Two of these carry a benchtop welding turntable, one under each side. Take the middle of the length, at the underside, as datum, with the rear positive.

- Rubber feet, 25 mm across, each on one M4 screw from below, at −185 and +185 mm.
- A 4 mm side plate with 20 mm folded edges is welded on top, 38 mm above the underside, from −52 to +160 mm.
- A 38 mm square crossmember butts against the inner side, centred at +162 mm, and a sheet-steel control box is welded on ahead of it.

The worst load is 1.2 kN upward at the front foot, with heavy work overhanging the front. Expect spatter and grinding dust; the welded frame is coated afterwards. Keep the length under 450 mm. We need 1,200 a year.

The front foot sits 133 mm ahead of the side plate, so 1.2 kN bends the tube with 160 N m. Square tube of 38 × 38 × 4 mm has a section modulus of about 5,240 mm³, which gives 30.5 MPa. S235 is ample and welds easily.

The 38 mm height is set by the side plate, and the flat top gives its foot a level seat for welding. The flat inner side suits the crossmember.

The tube is sawn from stock, 408 mm long at the sole, which leaves 19 mm beyond each foot's screw. Both ends are mitred at 30 degrees, so the top edge stands back 22 mm. The feet's M4 threads are tapped straight into the 4 mm lower wall. They sit where the bending is nil, so they cost no strength.

The part in FreeCAD (millimetres):

```python
"""Foot tube. The origin is at mid-length on the tube's axis, 19 mm above the underside; +y is the rear."""

import FreeCAD as App
import Part
from FreeCAD import Vector
from math import radians, tan

TUBE, TUBE_WALL, TUBE_R = 38, 4, 5
TUBE_LENGTH = 408
MITRE = 30
FOOT_PITCH = 370


def outline(points):
    """A flat face with straight sides."""
    return Part.Face(Part.makePolygon(points + points[:1]))


def rounded_bar(size, radius):
    """A square bar along y, centred on the origin, with its long edges rounded."""
    bar = Part.makeBox(size, TUBE_LENGTH, size, Vector(-size / 2, -TUBE_LENGTH / 2, -size / 2))
    return bar.makeFillet(radius, [e for e in bar.Edges if e.BoundBox.YLength > TUBE_LENGTH / 2])


def make_foot_tube():
    sole, top = TUBE_LENGTH / 2, TUBE_LENGTH / 2 - TUBE * tan(radians(MITRE))
    tube = rounded_bar(TUBE, TUBE_R).cut(rounded_bar(TUBE - 2 * TUBE_WALL, TUBE_R - TUBE_WALL))
    side = outline([Vector(-TUBE, y, z) for y, z in [(-sole, -TUBE / 2), (sole, -TUBE / 2), (top, TUBE / 2), (-top, TUBE / 2)]])
    tube = tube.common(side.extrude(Vector(2 * TUBE, 0, 0)))
    holes = [Part.makeCylinder(4 / 2, TUBE_WALL, Vector(0, way * FOOT_PITCH / 2, -TUBE / 2)) for way in (-1, 1)]  # M4
    return tube.cut(holes)


result = make_foot_tube()
Part.show(result)
```
